This cover closes the rear of a servo motor over its encoder and must keep out water jets. With z from the motor's mounting face, the housing ends at 79.5 in a 60 mm square with 37.2 mm flats and corners scooped for passing screws; a 1 mm gasket there wants 0.8 mm, and M3 threads stand at (26.5, -15.5), repeated each quarter turn. The encoder's board, 48 mm across, ends at z = 90.7, with a socket up to 95. A 6 mm lead comes from the front, parallel to the axis at (33.6, 11.3), through a soft grommet from z = 80.3 to 85.3: 4.5 mm in radius about the lead, with a flat foot at x = 27, it needs pressing all round, while five 1 mm wires go on inward to the board. In front of the grommet a yoke on the motor's outlet cover, which ends at z = 80.1, keeps it from creeping out. The motor may reach z = 115; 100,000 a year.

Gasket stops, grommet seat and wire channel all face forward, so one moulding in PBT-GF30 V0 can form them along the axis, without slides. Walls are 2 mm, and the outside tapers by 0.3 mm a side as draft. The cap ends at z = 99.

Four feet, 0.8 mm high, stop on the housing and set the gasket's squeeze. Bosses of 7.2 mm carry the screw force straight from the rear face to these feet.

The lead lies outside the square, so a hump of 6.2 mm radius grows from one flat. Its wall is 1.9 mm round the grommet, and 1.7 mm at its mouth and its rear end. Its seat is 4.3 mm in radius, which presses the grommet by 0.2 mm at flanks and crown. Two lips inside the cap press its foot by 0.3 mm.

A 6 mm slot between the lips, open to the front, lets the cap slide on over wires that are already plugged in. Behind the grommet the channel narrows to a shoulder, so the grommet can't be pushed in.

The model, in build123d:

```python
"""Encoder cap."""

import math
from build123d import *

SIDE = 60  # across the flats of housing and cap
HALF = SIDE / 2
BAND = 37.2  # width of each flat, between the scooped corners
SCOOP_R, SCOOP_LEAN, LOBE_R = 7, 10, 1  # a corner scoop, the lean of its walls, the edge beside it
FRAME_REAR = 79.5
LENGTH = 99
CASE_SCREW_OUT, CASE_SCREW_ASIDE = 26.5, 15.5  # the cap's screws stand in the lobes, like a pinwheel
LEAD_IN = 0.4  # at the mouths of the grommet's seat and the wires' slot
M3_CLEAR = 3.4
GASKET_GAP = 0.8
CAP_FOOT_D = 5.3
CAP_FRONT = FRAME_REAR + GASKET_GAP
CAP_WALL, CAP_TAPER, CAP_EDGE_R, CAP_BOSS_D = 2, 0.3, 0.7, 7.2  # the taper is its draft
HUMP_X, HUMP_Y, HUMP_R, HUMP_KNEE, HUMP_DROP = 33.6, 11.3, 6.2, 92, 4.5  # the encoder lead's outlet, on the cap
GROMMET_R, GROMMET_L, GROMMET_FOOT, SQUEEZE, GROMMET_STOP = 4.5, 5, 27, 0.3, 0.8
GROMMET_SIDE_SQUEEZE = 0.2
LIP_T, WIRE_SLOT = 1.4, 6  # two lips inside the cap press the grommet's foot; the wires pass between them
MOULD_DRAFT = 1
UP = (Align.CENTER, Align.CENTER, Align.MIN)


def polar(r, degrees):
    return r * math.cos(math.radians(degrees)), r * math.sin(math.radians(degrees))


def turned(point, degrees):
    return polar(math.hypot(*point), math.degrees(math.atan2(point[1], point[0])) + degrees)


CAP_SCREWS = [turned((CASE_SCREW_OUT, -CASE_SCREW_ASIDE), 90 * k) for k in range(4)]


def lobed(z, inset=0.0, edge=LOBE_R):
    """The motor's outline at z: a square with four scooped corners, drawn in by inset."""
    c, s = polar(1, SCOOP_LEAN)
    flat, wall = HALF - inset, BAND / 2 * c + HALF * s - inset
    lobe, root = (wall - flat * s) / c, wall / (c + s)
    with BuildSketch() as outline:
        Polygon(*[turned(p, 90 * k) for k in range(4) for p in ((flat, lobe), (root, root), (lobe, flat))], align=None)
        corners = outline.vertices().sort_by_distance((0, 0, 0))
        fillet(corners[:4], SCOOP_R + inset)
        fillet([outline.vertices().sort_by_distance(v)[0] for v in corners[4:]], edge)
    return Plane.XY.offset(z) * outline.sketch


def arch(plane, foot, centre, r, aside=0.0, flare=0.0):
    """An arch that stands on x = foot of its plane, wider there by flare, and closes with radius r about x = centre."""
    with BuildSketch() as outline:
        with BuildLine():
            Polyline((centre, aside + r), (foot, aside + r + flare), (foot, aside - r - flare), (centre, aside - r))
            ThreePointArc((centre, aside - r), (centre + r, aside), (centre, aside + r))
        make_face()
    return plane * outline.sketch


def block(x, y, z, lean):
    """A box between the pairs x, y and z; it narrows from the first z to the second by lean degrees."""
    with BuildPart() as box:
        with BuildSketch(Plane.XY.offset(z[0])):
            with Locations((sum(x) / 2, sum(y) / 2)):
                Rectangle(x[1] - x[0], y[1] - y[0])
        extrude(amount=z[1] - z[0], taper=lean)
    return box.part


def hump(z, centre, r, foot=HALF - 6):
    return arch(Plane.XY.offset(z), foot, centre, r, HUMP_Y)


def cap_room():
    """What the cap's core forms: the encoder's room, and the channel of the lead with the grommet's seat, which two lips close behind."""
    roof, seat, way = LENGTH - CAP_WALL, GROMMET_R - GROMMET_SIDE_SQUEEZE, GROMMET_R - GROMMET_STOP
    throat, lips = CAP_FRONT + 2 * LEAD_IN, GROMMET_FOOT + SQUEEZE
    with BuildPart() as room:
        loft([lobed(CAP_FRONT, CAP_WALL), lobed(roof, CAP_WALL + CAP_TAPER)], ruled=True)
        fillet(room.edges().group_by(Axis.Z)[-1], CAP_EDGE_R)
        with Locations(*[(*p, CAP_FRONT) for p in CAP_SCREWS]):
            Cone(CAP_BOSS_D / 2, CAP_BOSS_D / 2 + CAP_TAPER, roof - CAP_FRONT, align=UP, mode=Mode.SUBTRACT)
        add(block((lips - LIP_T - CAP_TAPER, HALF), (HUMP_Y - HUMP_R, HALF), (roof, CAP_FRONT), MOULD_DRAFT), mode=Mode.SUBTRACT)
        loft([hump(CAP_FRONT, HUMP_X, GROMMET_R, lips - LEAD_IN), hump(throat, HUMP_X, seat, lips), hump(CAP_FRONT + GROMMET_L, HUMP_X, seat - 0.1, lips + 0.1)], ruled=True)
        loft([hump(CAP_FRONT + GROMMET_L, HUMP_X, way, lips + 0.1), hump(HUMP_KNEE, HUMP_X, way - 0.1, lips + 0.2), hump(roof - 0.5, HUMP_X - HUMP_DROP + 1, way - 0.2, lips + 0.3)], ruled=True)
        # the wires' slot between the lips, with its lead-in
        loft([hump(z, GROMMET_FOOT + 1, wide / 2) for z, wide in ((CAP_FRONT, WIRE_SLOT + 2 * LEAD_IN), (throat, WIRE_SLOT), (roof - 0.5, WIRE_SLOT - 0.4))], ruled=True)
    return room.part


with BuildPart() as cap:
    loft([lobed(CAP_FRONT), lobed(LENGTH, CAP_TAPER)], ruled=True)
    fillet(cap.edges().group_by(Axis.Z)[-1], CAP_EDGE_R)
    loft([hump(CAP_FRONT, HUMP_X, HUMP_R), hump(HUMP_KNEE + 0.5, HUMP_X, HUMP_R - CAP_TAPER), hump(LENGTH - CAP_EDGE_R - 0.1, HUMP_X - HUMP_DROP, HUMP_R - 2 * CAP_TAPER)], ruled=True)
    add(cap_room(), mode=Mode.SUBTRACT)
    with Locations(*[(*p, FRAME_REAR) for p in CAP_SCREWS]):
        Cylinder(CAP_FOOT_D / 2, GASKET_GAP, align=UP)
        Cone(M3_CLEAR / 2 + 0.1, M3_CLEAR / 2 - 0.1, LENGTH - FRAME_REAR, align=UP, mode=Mode.SUBTRACT)

result = cap.part
```
